The 6.5 kg battery of an indoor robot is held down by a bar across its top. This part stands on each side of the battery and ties that bar to the floor of the chassis.

- Floor: 3 mm steel, reachable from below.
- Stack on the floor: 1.9 mm cradle, foam pad, battery 155 mm high, foam pad, then the bar. Each pad is 6 mm thick and must be squeezed to 4.2 mm.
- The stay's axis is 71 mm from the battery's middle. The cradle's side reaches 63.4 mm.
- The bar is 3 mm steel and comes off from above each time the battery is changed, while the stay remains in place.
- Pull: up to 270 N.
- Dry indoor air. 800 a year.

Length is the size that matters, because it sets the foam's squeeze: 1.9 + 4.2 + 155 + 4.2 = 165.3 mm. The bar is tightened hard against the stay's end, so the fitter can't crush the battery or leave it loose.

The stay is 12.7 mm bright bar in free-cutting steel, faced, chamfered and tapped at both ends and otherwise unmachined. It clears the cradle by 71 - 6.35 - 63.4 = 1.25 mm. The 270 N pull is slight for this section; the diameter serves to give the end faces a seat round an M6 thread.

Each end has M6, 14 mm deep, so one screw comes from below and one from above, and the upper one can be undone alone. Both ends are alike, so the stay can't be fitted upside down. Zinc plating is enough indoors.

CAD program (CadQuery, mm):

```python
"""Battery stay."""

import cadquery as cq

STEEL = 3.04
THIN = 1.9
PAN_Z = 40
FLOOR = PAN_Z + STEEL
THREAD_DEPTH = {6: 14, 8: 22}
DRILL_PAST, END_CHAMFER = 4, 0.5
BATTERY_H = 155
PAD_T = 6
PAD_SQUEEZE = 1.8
STAY_D = 12.7
BATTERY_Z = FLOOR + THIN + PAD_T - PAD_SQUEEZE
CLAMP_Z = BATTERY_Z + BATTERY_H + PAD_T - PAD_SQUEEZE
STAY_L = CLAMP_Z - FLOOR


def tapped_hole(d):
    """A blind thread from z = 0 upward, with the tap drill's run-out and point."""
    core, depth = {6: 5, 8: 6.8}[d] / 2, THREAD_DEPTH[d]
    return (
        cq.Workplane("XZ")
        .polyline([
            (0, 0),
            (d / 2, 0),
            (d / 2, depth),
            (core, depth),
            (core, depth + DRILL_PAST),
            (0, depth + DRILL_PAST + 0.6 * core),
        ])
        .close()
        .revolve(360, (0, 0, 0), (0, 1, 0))
    )


d = STAY_D
length = STAY_L
thread = 6

bore = tapped_hole(thread)

result = (
    cq.Workplane("XY")
    .circle(d / 2)
    .extrude(length)
    .edges("%CIRCLE")
    .chamfer(END_CHAMFER)
    .cut(bore)
    .cut(bore.rotate((0, 0, 0), (1, 0, 0), 180).translate((0, 0, length)))
)
```
